- Lower cover of a drone, round its battery packs; it also steadies the four feet sideways.
- Datum: ground under the feet, z = 0; centre axis; rear is +y.
- Eight arm collars, every 45°: 65 mm wide, undersides at z = 184.5, reaching 188.5 mm out. Under each, an M3 thread at z = 177 in a lug faced to fit the cover's inside.
- Feet: 22 mm round, at (±83, ±128). Their ends at z = 22 take the payload and must stand at least 10 mm clear below.
- Payload connector, 19 mm across, points down at (−94, 0).
- Two packs side by side, 126 mm over both, z = 48 to 139, slide out to the rear. A screw and a button at z = 153 are reached there too.
- Battery leads reach 166 mm forward at z = 150.
- An upper cover starts at z = 216; fingers must get under its rim.
- Sun, dust, stones; 20 a year.

I form the bowl from ASA, which stands sunlight, over a male tool, and rout the openings. The wall is 1.5 mm thick. Its radius falls from 183.5 mm at the rim to 157 mm at the floor, z = 40, so it releases from the tool and clears the leads.

The feet reach 164 mm from the axis, further than the wall does down there. Each therefore gets its own boss with 3° draft, ending at z = 36. The 23 mm holes leave 0.5 mm round the feet, close enough to steady them, and the payload faces stand 14 mm below.

The rear hatch is 134 × 122 mm, for both packs, the screw and the button. Notches clear the collars by 0.5 mm, and eight 3.4 mm holes take the screws. A half-round notch in the rear rim lets a finger under the upper cover. Eight flutes run down between the arms.

CAD program (build123d, mm):

```python
"""Bowl. The cover of the packs; screwed to the eight cuffs, it also braces the feet sideways."""

import functools
import math
from build123d import *

ARM_COUNT = 8
ARM_PITCH = 360 / ARM_COUNT
CLEAR = {2.5: 2.9, 3: 3.4, 4: 4.5, 5: 5.5, 6: 6.6}
PLATE_T = 2
UPPER_Z = 247
POST_GAP = 26
COLLAR_START, COLLAR_END, COLLAR_W, COLLAR_Z0, COLLAR_R = 170, 188.5, 65, 184.5, 11
BOWL_SCREW_Z = 177
BOWL_WALL = 1.5
NOTCH_GAP, SCALLOP_R = 0.5, 5.5
BOWL_PROFILE, BOWL_CORNER = ((183.5, 215), (176, 130), (157, 40)), 10
FLUTE_R, FLUTE_TOP, FLUTE_FOOT = 14, (178, 96), (160, 24)
FOOT_BOSS_Z, FOOT_BOSS_R, FOOT_BOSS_H, FOOT_BOSS_DRAFT, FOOT_BOSS_CORNER = 36, 16, 115, 3, 3
PRY_X, PRY_D = -70, 20
FOOT_GRID, FOOT_D = (166, 256), 22
TRAY_Z = 44
WING_X = 94
SILL_Y = 148
HATCH_Z = 107
HATCH_W = 134
HATCH_H = 122
HATCH_R = 6
UP = (Align.CENTER, Align.CENTER, Align.MIN)
UPPER_TOP = UPPER_Z + PLATE_T
COLLAR_H, COLLAR_Z = UPPER_TOP - COLLAR_Z0, (UPPER_TOP + COLLAR_Z0) / 2
BETWEEN = ARM_PITCH / 2


def grid_of(x_gap, y_gap, x=0):
    """The four corners of a rectangle."""
    return [(x + i * x_gap / 2, j * y_gap / 2) for i in (-1, 1) for j in (-1, 1)]


BOWL_ARC = Edge.make_three_point_arc(*BOWL_PROFILE)
FEET = grid_of(*FOOT_GRID)


def notch(scalloped):
    """What dome and bowl leave free round a collar; the dome also clears the two screw heads."""
    with BuildSketch(Plane.YZ.offset(COLLAR_START)) as outline:
        with Locations((0, COLLAR_Z)):
            RectangleRounded(COLLAR_W + 2 * NOTCH_GAP, COLLAR_H + 2 * NOTCH_GAP, COLLAR_R + NOTCH_GAP)
        if scalloped:
            with Locations((0, UPPER_TOP)), GridLocations(POST_GAP, 0, 2, 1):
                Circle(SCALLOP_R)
    with BuildPart() as cutter:
        extrude(outline.sketch, COLLAR_END - COLLAR_START)
    return cutter.part


@functools.cache
def fluted_body(inset=0.0, skirt=0.0):
    """The bowl as a solid with its flutes, drawn in by inset and lengthened upward by skirt."""
    rim_z, floor_z = BOWL_PROFILE[0][1] + skirt, BOWL_PROFILE[-1][1] + inset
    flute = Vector(FLUTE_FOOT[0] - FLUTE_TOP[0], 0, FLUTE_FOOT[1] - FLUTE_TOP[1])
    with BuildPart() as scoop:
        with BuildSketch(Plane.XZ):
            SlotCenterPoint(Vector(FLUTE_TOP).add(FLUTE_FOOT) / 2, FLUTE_TOP, 2 * (FLUTE_R + inset))
            split(bisect_by=Plane((*FLUTE_TOP, 0), z_dir=(flute.Z, -flute.X, 0)))
        revolve(axis=Axis((FLUTE_TOP[0], 0, FLUTE_TOP[1]), flute))
    with BuildPart() as body:
        with BuildSketch(Plane.XZ) as half:
            with Locations((0, floor_z)):
                Rectangle(COLLAR_END, rim_z - floor_z, align=(Align.MIN, Align.MIN))
            with Locations(BOWL_ARC.arc_center):
                Circle(BOWL_ARC.radius - inset, mode=Mode.INTERSECT)
            fillet(half.vertices().group_by(Axis.Y)[0].sort_by(Axis.X)[-1], BOWL_CORNER - inset)
        revolve(axis=Axis.Z)
        with PolarLocations(0, ARM_COUNT, BETWEEN):
            add(scoop.part, mode=Mode.SUBTRACT)
    return body.part


def bowl_body(inset=0.0, skirt=0.0):
    """The same with a boss for each foot."""
    with BuildPart() as boss:
        Cone(FOOT_BOSS_R - inset, FOOT_BOSS_R - inset + FOOT_BOSS_H * math.tan(math.radians(FOOT_BOSS_DRAFT)), FOOT_BOSS_H, align=UP)
        fillet(boss.edges().sort_by(Axis.Z)[0], FOOT_BOSS_CORNER - inset)
    with BuildPart() as body:
        add(fluted_body(inset, skirt))
        with Locations(*[Pos(x, y, FOOT_BOSS_Z + inset) * Rot(0, 0, math.degrees(math.atan2(-y, -x))) for x, y in FEET]):
            add(boss.part)
    return body.part


def hatch_way(gap=0.0):
    """The hatch's outline, less a gap all round, drawn through the bowl's rear wall."""
    with BuildPart() as prism:
        with BuildSketch(Plane.XZ.offset(-COLLAR_END)):
            with Locations((0, HATCH_Z)):
                RectangleRounded(HATCH_W - 2 * gap, HATCH_H - 2 * gap, HATCH_R - gap)
        extrude(amount=COLLAR_END - FOOT_GRID[1] / 2)
    return prism.part


with BuildPart() as bowl:
    add(bowl_body())
    add(bowl_body(BOWL_WALL, 1), mode=Mode.SUBTRACT)
    with PolarLocations(0, ARM_COUNT):
        add(notch(False), mode=Mode.SUBTRACT)
        with Locations(Plane.YZ.offset(COLLAR_START) * Pos(0, BOWL_SCREW_Z)):
            Cylinder(CLEAR[3] / 2, COLLAR_END - COLLAR_START, align=UP, mode=Mode.SUBTRACT)
    with Locations(*[(x, y, FOOT_BOSS_Z) for x, y in FEET]):
        Hole(FOOT_D / 2 + NOTCH_GAP, 2 * BOWL_WALL)
    # way for the payload's plug
    with Locations((-WING_X, 0, TRAY_Z)):
        Hole(FOOT_D / 2 + NOTCH_GAP, TRAY_Z - FOOT_BOSS_Z)
    # finger notch for pulling the dome up
    with Locations(Plane.XZ.offset(-COLLAR_END) * Pos(PRY_X, BOWL_PROFILE[0][1])):
        Hole(PRY_D / 2, COLLAR_END - SILL_Y)
    add(hatch_way(), mode=Mode.SUBTRACT)

result = bowl.part
```
